Between two railing posts on a short gangway we need a lower bar and a middle bar, one design for both. The posts are 40 mm square tube, 430 mm apart from centre to centre, with flat faces toward each other. The bars sit 150 and 620 mm above the deck, measured to their centres, and a single upright of 25 mm square tube is welded between them at mid-length.

Someone may lean or kick against a bar: take 500 N at the middle, from any direction. Painted steelwork, dry hall. 40 a year.

The clear gap between the posts is 430 - 40 = 390 mm, and that is the bar's length, sawn square at both ends to butt against the flat faces.

For the section I choose 30 x 30 x 2 square tube in S235. It is wider than the 25 mm upright, so that one can be welded all round, and narrower than the post, so its own weld has a land of 5 mm on each side.

Strength isn't critical on so short a span. 500 N at the middle gives 500 x 390 / 4 = 49 N m; on 1,870 mm³ that is 26 MPa, the same in both directions because the tube is square. No holes or end caps are needed, since posts close both ends.

The model, in FreeCAD:

```python
"""Bridge railing bar."""

import FreeCAD as App
import Part
from FreeCAD import Vector

RAIL_TUBE = (40, 40, 2)
BAR_TUBE = (30, 30, 2)
POST_RIGHT = -1170
POST_BRIDGE = -740


def rounded_bar(width, height, length, radius):
    """Rectangular bar along z, centred on the axis, with rounded long edges."""
    bar = Part.makeBox(width, height, length, Vector(-width / 2, -height / 2, 0))
    long_edges = [e for e in bar.Edges if abs(e.CenterOfMass.z - length / 2) < 0.001]
    return bar.makeFillet(radius, long_edges)


def tube(section, length):
    """Rectangular tube along z."""
    width, height, wall = section
    outside = rounded_bar(width, height, length, 1.5 * wall)
    inside = rounded_bar(width - 2 * wall, height - 2 * wall, length, wall / 2)
    return outside.cut(inside)


def make_bridge_railing_bar():
    return tube(BAR_TUBE, POST_BRIDGE - POST_RIGHT - RAIL_TUBE[0])


result = make_bridge_railing_bar()
Part.show(result)
```
